Please design the cover that closes the service opening in the front of a robot's base. A technician takes it off to reach the circuit board behind.

Datum is the centre of the opening, on the base's flat front face. The opening is 104 wide and 100 high. The base has four M5 threads at (±60, ±57). A 1 mm nitrile gasket of your outline lies between. The flat face is at least 160 wide and runs from 86 below the datum to 74 above, where a deck overhangs.

It carries no load beyond the gasket's squeeze and a knock from a boot. Dust and oil mist must stay out. We need 300 a year.

A flat cover needs no mould: I cut it by laser from 4.76 mm aluminium 5052-H32. It is not stiff enough to press the 1 mm gasket between screws 120 and 114 mm apart: to squeeze solid nitrile by 0.15 mm takes some 0.5 MPa, or 11.5 N per mm along the 23 mm land, and that would bow the plate's upper half by 0.7 mm even without its facet. Dust and oil mist would get in midway between the screws. So I ask the gasket's designer for 3 mm closed-cell nitrile sponge of the same outline, with a 10 mm hole round each screw. Two 1 mm M5 washers in each hole stop the plate 2 mm off the base, and M5 × 12 screws still reach 5.2 mm into the threads. The sponge needs only about 0.05 MPa, which bows the plate, facet included, by 0.1 mm of the 1 mm squeeze.

The outline is 136 × 146 with 5 mm corners. It leaves the gasket a land of 16 mm at the sides and 23 mm above and below the opening, and stays 1 mm under the deck. The four holes are 5.5 mm for M5.

The lower edge has a shallow arched notch, 96 wide and 7 high; 16 mm of land remains above it. A sloping facet is milled into the upper front, 42 long and 3 deep at the top edge, where 1.76 mm of metal is left. It is 100 wide at the top, so the screw heads at ±60 still sit on the full thickness. The plate is tumbled and painted.

CAD program (build123d, mm):

```python
"""Base cover: z = 0 is its back, which lies on the sponge gasket and its washers, 2 mm off the base's face; y points up."""

import math
from build123d import *

CLEARANCE = {3: 3.4, 4: 4.5, 5: 5.5, 6: 6.6, 8: 9, 10: 11}


def corners(x, y):
    return (x, y), (-x, y), (-x, -y), (x, -y)


COVER_W = 136
COVER_H = 146
COVER_T = 4.76
COVER_R = 5
COVER_HOLES, COVER_NOTCH, COVER_SCOOP = corners(60, 57), (96, 7), (100, 58, 42, 3)  # notch: wide, high; scoop: wide at top and foot, long, deep


def cover_outline():
    with BuildSketch() as outline:
        RectangleRounded(COVER_W, COVER_H, COVER_R)
        wide, high = COVER_NOTCH
        radius = (wide**2 / 4 + high**2) / 2 / high
        with Locations((0, -COVER_H / 2 + high - radius)):
            Circle(radius, mode=Mode.SUBTRACT)
        with Locations(*COVER_HOLES):
            Circle(CLEARANCE[5] / 2, mode=Mode.SUBTRACT)
    return outline.sketch


SCOOP_ANGLE = math.degrees(math.atan2(COVER_SCOOP[3], COVER_SCOOP[2]))
SCOOP_PLANE = Plane(Pos(0, COVER_H / 2 - COVER_SCOOP[2], COVER_T) * Rot(-SCOOP_ANGLE, 0, 0))


def scoop_outline(past=12):
    """The cover's sloping facet, drawn on past both its ends."""
    upper, lower, long, _ = COVER_SCOOP
    half = lambda y: (lower + (upper - lower) * y / long) / 2
    return [(-half(-past), -past), (half(-past), -past), (half(long + past), long + past), (-half(long + past), long + past)]


with BuildPart() as cover:
    extrude(cover_outline(), amount=COVER_T)
    with BuildSketch(SCOOP_PLANE):
        Polygon(*scoop_outline(), align=None)
    extrude(amount=COVER_T, mode=Mode.SUBTRACT)

result = cover.part
```
